- Carries one side of a robot's upper arm in its fork, opposite the gear, and lets the cables in along the axis.
- Datum: the arm's middle plane; distances run outward along the shoulder axis.
- Bearing 6812 (60 x 78 x 10), already pressed into the arm, from 60 to 70 mm. It only guides; the gear fixes the arm sideways.
- Fork cheek: bore 64 mm from 73 to 80; recess 84 mm across from 80 to 84, with six M4 threads on a 74 mm circle. Cables lie flat across the outer face at 84, 18 mm wide, and come in midway between two of the threads.
- Fitted last, from outside. The gear decides the true axis.
- Cables: a bundle 18 x 13 mm that twists through 235 degrees, drawn in with plugs of 16 x 8 x 7 mm.
- Load: 1.2 kN across the axis.
- 200 a year.

This is a bearing journal that should be as hollow as possible. The bore is 52 mm, which leaves 4 mm of wall under the bearing. Both mouths are flared, to 55 and 56 mm, so that the twisting cables meet no sharp edge.

The journal is 59.99 mm, a sliding fit, because it has to enter a bearing that is already in place. Its shoulder stops 0.3 mm short of the inner ring, so it can't push the arm against the gear.

The part in the cheek is 63.94 mm in a 64 mm bore. That 0.06 mm lets the stub settle in line with the gear before its six screws are tightened. The 4 mm flange fills the recess and lies flush under the cables. The screws' button heads stand 2.2 mm above it, but the cables pass between two of them, where 29 mm is free.

At 1.2 kN the stress is small, so I turn it from 7075 for low mass, then drill the flange.

The model, in CadQuery:

```python
"""J2 stub."""

import cadquery as cq

CHEEK_OUT = 84
DRUM_HALF = 71
CLEAR_M4 = 4.5
LEAD_IN = 0.4
HUB_FLANGE = 4
STUB_PLAY = 0.06
FLOAT = 0.3

bore, width = 60, 10  # 6812 bearing
stub_pcd, stub_count, stub_turn, stub_bore = 74, 6, 20.5, 52

low, top, way = DRUM_HALF - 1 - width, CHEEK_OUT, stub_bore / 2
seat = (bore - 0.01) / 2
shoulder = (bore + 4 - STUB_PLAY) / 2
rim = (stub_pcd + 9) / 2
step = low + width + FLOAT
flange = top - HUB_FLANGE

# The half section as (radius, z), with its outer corners broken
section = [
    (way + 1.5, low),
    (seat - LEAD_IN, low),
    (seat, low + LEAD_IN),
    (seat, step),
    (shoulder - LEAD_IN, step),
    (shoulder, step + LEAD_IN),
    (shoulder, flange),
    (rim - LEAD_IN, flange),
    (rim, flange + LEAD_IN),
    (rim, top - LEAD_IN),
    (rim - LEAD_IN, top),
    (way + 2, top),
    (way, top - 2),
    (way, low + 1.5),
]

blank = cq.Workplane("XZ").polyline(section).close().revolve(360, (0, 0), (0, 1))

holes = (
    cq.Workplane("XY", origin=(0, 0, top))
    .polarArray(stub_pcd / 2, stub_turn, 360, stub_count)
    .circle(CLEAR_M4 / 2)
    .extrude(-HUB_FLANGE)
)

result = blank.cut(holes)
```
